- A drone's rear arm starts as a carbon tube, 40 mm outside and 36 mm inside, held in a split clamp. This part fixes how far the tube stands out, so that both arms come out the same length.
- It bears on the clamp's flat end face, which is the datum.
- The tube has one radial hole, 4.1 mm across, 6 mm from that face.
- Along the tube there are 20 mm free before a swinging hook. Around it, the frame plates lie 30 mm from the tube's axis.
- Allow 500 N pushing the arm inward, from a knock on its end.
- It meets crop spray and is rinsed daily.
- Yearly need: 1,000.

A plain ring on the tube gives the clamp a square shoulder to meet, whichever way the tube is turned. I turn it from 6061-T6 tube, which leaves little to cut away, and anodise it.

The bore is 40.15 mm: it slides on by hand and leaves a thin film for adhesive. With a length of 12 mm the tube's hole falls at the ring's middle. The bonded area is about π × 40 × 12 = 1,500 mm², so 500 N puts only 0.33 MPa on the glue.

A radial M4 thread lines up with the tube's hole. Its screw enters the carbon wall, sets the position while the glue cures and backs it up afterwards. The outside diameter of 48 mm gives that thread 3.9 mm of metal, more than five turns, and stays 6 mm clear of the plates. All edges are broken by 0.5 mm.

The part in build123d (millimetres):

```python
"""Stub collar. Sets how far a rear stub stands out of its clamps."""

from build123d import *

TUBE_D = 40
COLLAR_D, COLLAR_LENGTH = 48, 12


def outline(corners, grow=0):
    """A face from corners (x, y) or (x, y, radius)."""
    with BuildSketch(mode=Mode.PRIVATE) as sketch:
        Polygon(*[c[:2] for c in corners], align=None)
        for c in corners:
            if len(c) > 2 and c[2]:
                fillet(sketch.vertices().sort_by_distance((*c[:2], 0))[0], c[2])
        if grow:
            offset(amount=grow)
    face = sketch.face()
    return face if face.normal_at().Z > 0 else -face


def turned(profile):
    """The half section (radius, z) of a round piece, ready to revolve about Z."""
    return Plane.XZ * outline(profile)


def sleeve(outside, bore, z0, z1, edge=0.3):
    """The half section of a plain ring with broken edges."""
    r, q = outside / 2, bore / 2
    return [(q + edge, z0), (r - edge, z0), (r, z0 + edge), (r, z1 - edge), (r - edge, z1), (q + edge, z1), (q, z1 - edge), (q, z0 + edge)]


def rod(d, start, end):
    """A cylinder from point to point, for bosses, ports and bores that lie across a piece."""
    way = Vector(end) - Vector(start)
    return Solid.make_cylinder(d / 2, way.length, Plane(start, z_dir=way))


STUB_COLLAR = sleeve(COLLAR_D, TUBE_D + 0.15, 0, COLLAR_LENGTH, 0.5)

with BuildPart() as collar:
    revolve(turned(STUB_COLLAR), Axis.Z)
    add(rod(4, (0, 0, COLLAR_LENGTH / 2), (COLLAR_D, 0, COLLAR_LENGTH / 2)), mode=Mode.SUBTRACT)  # M4

result = collar.part
```
